- Fixed axle of a model cart; the wheels turn on it, and it does not turn itself. 60 a year.
- Datum: mid-length.
- Brackets: 9 thick, centred at ±33, bores 8.15. The bar is slid through both and glued. The bracket at −33 has a 2 mm hole across its bore, at mid-thickness, for a spring pin that holds the bar sideways.
- Wheels: hubs 24 long, bore 8.2, face 18 across, centred at ±73. Each needs 0.8 of end float and must be kept from moving in or out.
- An M8 washer, 1.6 thick, goes on the inner side of each hub.
- Loads: 8 N down at each wheel, and 20 N sideways at a tyre of 66.5 radius.
- Room: ends within ±105.
- The shop saws and drills, and has no lathe work to spare for this piece.

Bright 8 mm bar of free-cutting steel fits the bores as bought, so it only needs sawing to 184 and cross-drilling. Turned shoulders would need a lathe and could not pass the brackets. Spring pins, 2 × 18, do the same work: they span the hub's face and are fitted once the bar is in place.

All five 2 mm holes are parallel and drilled in one jig. One is at −33 for the bracket. The inner stops are at ±58, just behind the washers, and the outer ones at ±86.4, which gives the 0.8 float. That leaves 5.6 from the last hole's centre to the end.

At a hole, about 29 mm³ of section modulus is left. The weight gives 8 × 40 / 29 = 11 MPa and the side pull 20 × 66.5 / 29 = 46 MPa; even their sum is low for steel. Tumbling takes the burrs off before the wheels go on.

The model, in CadQuery:

```python
"""Axle. Bright steel bar; a pin goes through it in one bracket, and on each side of each hub."""

import cadquery as cq

shaft_size = 11  # square
shaft_y = 43  # centre line
axle_d, axle_length = 8, 184
bracket_thick = 9
wheel_y = 73
hub_length = 24
end_float = 0.8
linch_d = 2
washer_thick = 1.6
bracket_y = shaft_y - shaft_size / 2 - bracket_thick / 2
washer_y = wheel_y - (hub_length + end_float) / 2 - washer_thick
linch_ys = [side * y for side in (-1, 1) for y in (washer_y - linch_d / 2, wheel_y + (hub_length + end_float + linch_d) / 2)]
axle_holes = [*linch_ys, -bracket_y]

pin_holes = (
    cq.Workplane("XY")
    .pushPoints([(0, y) for y in axle_holes])
    .circle(linch_d / 2)
    .extrude(axle_d, both=True)
)

result = (
    cq.Workplane("XZ")
    .circle(axle_d / 2)
    .extrude(axle_length / 2, both=True)
    .cut(pin_holes)
)
```
